This shaft turns at up to 3,000 rpm in a diesel pump and lifts three plungers, 120 degrees apart, by 6 mm each through a ring with a 30 x 18 mm bush, centred 34 mm behind the mounting face. From that face, it carries a gear with a 1:5 taper bore, 22 mm wide at 22 mm ahead and 22 mm long, held by an M14 x 1.5 nut; two lip seals for 22 mm run between 2 and 20 mm ahead; a 25 mm bush lies 2.3 to 23.8 mm behind and a 20 mm bush 44.2 to 60.7 mm behind, and their inner faces take end thrust. The ring presses with 6.2 kN (7.7 kN at peaks), the torque reaches 30 N m, and fuel that passes the rear bush must get back to a drained room between 1 mm behind and 2 mm ahead of the face; 200,000 are needed a year.

A 6 mm lift needs 3 mm of eccentricity, so a 29.96 mm journal stands 3 mm off the axis. It is 20 mm long between thrust faces 20.4 mm apart, which leaves 0.4 mm of float. The rear journal lies within the eccentric's outline, so the ring slides on from the tail.

The shaft is forged from 16MnCr5, turned, case hardened and ground: journals and seal seat need a hard skin, the core toughness. Reliefs 2 mm wide beside the eccentric let the grinding wheel run out, and 60 degree centres at both ends carry the shaft.

The rear bush takes 3.3 kN. At the rear relief, 19 mm thick, that bends the shaft with about 42 MPa, so there is room for a 5.5 mm bore from the tail. A 2.5 mm cross hole 0.5 mm ahead of the face lets the fuel out. With 10 kN of nut pull and a friction of 0.1, the taper holds about 50 N m.

The part in FreeCAD (millimetres):

```python
"""Eccentric shaft."""

import FreeCAD as App
import Part
from FreeCAD import Vector
from math import radians, tan

PUMP_PLANE = 34  # depth of the plungers
PLAY = 0.04  # play of the journals in their bushes
REAR_BUSH = (20, 23, 16.5, 30)
DRAIN_D = 2.5
FRONT_BUSH = (25, 28, 21.5, 35)
SEAL_BORE = 22
ECCENTRICITY, CAM_W, RING_BUSH = 3, 20, (30, 34, 18)
TAPER_START, TAPER_END, TAPER = 22, 42, 1 / 5  # 1:5 seat of the drive gear
NOSE_THREAD, NOSE_END = 14, 57  # M14 x 1.5
SHAFT_TAIL, CENTRE_HOLE = 60, (7.5, 3.15, 8)  # 60 degree centre: mouth, drill, depth
SHAFT_DRAIN = (5.5, 0.5)  # diameter of the bore from the tail, and height of its cross hole ahead of the mounting face: it leads what has passed the rear bush forward
DRILL_POINT = tan(radians(31))  # depth of a 118 degree point for each millimetre of radius


def turned(profile):
    """A round piece from its half section: radius and height."""
    points = [Vector(r, 0, z) for r, z in profile]
    face = Part.Face(Part.makePolygon(points + points[:1]))
    return face.revolve(Vector(0, 0, 0), Vector(0, 0, 1), 360)


CAM_FRONT, CAM_REAR = CAM_W / 2 - PUMP_PLANE, -CAM_W / 2 - PUMP_PLANE
CAM_D, FRONT_JOURNAL, REAR_JOURNAL = RING_BUSH[0] - PLAY, FRONT_BUSH[0] - PLAY, REAR_BUSH[0] - PLAY
TAPER_SMALL = SEAL_BORE - TAPER * (TAPER_END - TAPER_START)
SHAFT_FRONT = [(NOSE_THREAD / 2 - 1, NOSE_END), (NOSE_THREAD / 2, NOSE_END - 1), (NOSE_THREAD / 2, TAPER_END + 3),
               (NOSE_THREAD / 2 - 1.15, TAPER_END + 3), (NOSE_THREAD / 2 - 1.15, TAPER_END), (TAPER_SMALL / 2, TAPER_END),
               (SEAL_BORE / 2, TAPER_START), (SEAL_BORE / 2, 2), (FRONT_JOURNAL / 2, -1), (FRONT_JOURNAL / 2, CAM_FRONT + 2),
               (SEAL_BORE / 2, CAM_FRONT + 2), (SEAL_BORE / 2, CAM_FRONT)]
SHAFT_REAR = [(REAR_JOURNAL / 2 - 1, -SHAFT_TAIL), (REAR_JOURNAL / 2, 1 - SHAFT_TAIL), (REAR_JOURNAL / 2, CAM_REAR - 2),
              (REAR_JOURNAL / 2 - 0.5, CAM_REAR - 2), (REAR_JOURNAL / 2 - 0.5, CAM_REAR)]

wide, drill, depth = CENTRE_HOLE
centre = turned([(0, 0), (wide / 2, 0), (drill / 2, (drill - wide) / 2 / tan(radians(30))), (drill / 2, -depth), (0, -depth)])

cam = Part.makeCylinder(CAM_D / 2, CAM_W, Vector(ECCENTRICITY, 0, CAM_REAR))

drain_r, drain_end = SHAFT_DRAIN[0] / 2, SHAFT_DRAIN[1] + DRAIN_D / 2
drain = turned([(0, -SHAFT_TAIL - 1), (drain_r, -SHAFT_TAIL - 1), (drain_r, drain_end), (0, drain_end + drain_r * DRILL_POINT)])
cross_hole = Part.makeCylinder(DRAIN_D / 2, FRONT_JOURNAL, Vector(0, 0, SHAFT_DRAIN[1]), Vector(0, -1, 0))

shaft = turned([(0, NOSE_END), *SHAFT_FRONT, *SHAFT_REAR[::-1], (0, -SHAFT_TAIL)])
shaft = shaft.fuse(cam)
shaft = shaft.cut(centre.translated(Vector(0, 0, NOSE_END)))
shaft = shaft.cut(centre.rotated(Vector(0, 0, 0), Vector(1, 0, 0), 180).translated(Vector(0, 0, -SHAFT_TAIL)))
shaft = shaft.cut(drain)
shaft = shaft.cut(cross_hole)

result = shaft.removeSplitter()
Part.show(result)
```
